- Closes the open hub of a drone rotor, so that spray and grit stay off the bearing inside.
- The hub ends in a flat ring, 46 mm outside, with a 34 mm hole. The hole's lip is 2 mm thick; behind it the bore widens to 36 mm.
- A fixed spindle ends 13 mm below the ring's face and must not be touched.
- Turns with the rotor at up to 2,000 rpm. Some hubs face down.
- A mechanic takes it off by hand to reach the bearing, and puts the same one back.
- Sun, pesticide, a daily hosing.
- 180,000 a year.

It must seal, hold upside down and come off by hand, which suits one soft piece better than a hard cap with screws. It is injection-moulded in TPE.

A short skirt goes through the 34 mm hole and carries a bead 35.2 mm across, which snaps behind the 2 mm lip. To pass, the skirt is squeezed by 0.6 mm on a 17 mm radius, or 3.5%, which TPE takes again and again. Spinning presses the skirt outward, so speed tightens the hold.

The skirt is 4 mm deep and leaves 9 mm to the spindle. Beside the bead its wall is about 1.7 mm, thin enough to give. Over the ring lies a rim of 45.8 mm, just inside the hub's edge, so that the hose finds no lip to lift. Nor does a finger: the rim stops 0.1 mm short of the edge all round, and a smooth cap can't be taken off by hand. So a rib stands across the middle of the top, 20 mm long, 3 mm thick at its foot and 8 mm high, for finger and thumb; centred on the axis, it leaves the rotor in balance. Pulling there lifts the middle and draws the bead inward, and the rim still gives the hose no lip. The top is slightly domed and sheds water.

CAD program (CadQuery, mm):

```python
"""Hub cap. Its bead snaps behind the lip of the hub's ring, here called the clamp. z is the rotor's axis and points out of the hub; the ring's face lies at z = 114."""

import cadquery as cq

CLAMP_BORE = 34
CLAMP_TOP = 114
RIB_L, RIB_W, RIB_H = 20, 3, 8  # the grip for finger and thumb

r, top = CLAMP_BORE / 2, CLAMP_TOP
cap = (
    cq.Workplane("XZ")
    .polyline([(0, top + 0.5), (r - 1.7, top), (r - 1.5, top - 4), (r - 0.3, top - 4), (r + 0.6, top - 2.4), (r, top - 2), (r, top), (r + 5.9, top), (r + 5.85, top + 1), (r + 4.9, top + 1.8), (0, top + 2.3)])
    .close()
    .revolve(360, (0, 0), (0, 1))
)
rib = (
    cq.Workplane("XY")
    .workplane(offset=top + 1)  # starts inside the domed top, so that it joins all along
    .rect(RIB_L, RIB_W)
    .extrude(1.3 + RIB_H, taper=1)  # narrows upward, to leave the mould
)

result = cap.union(rib)
```
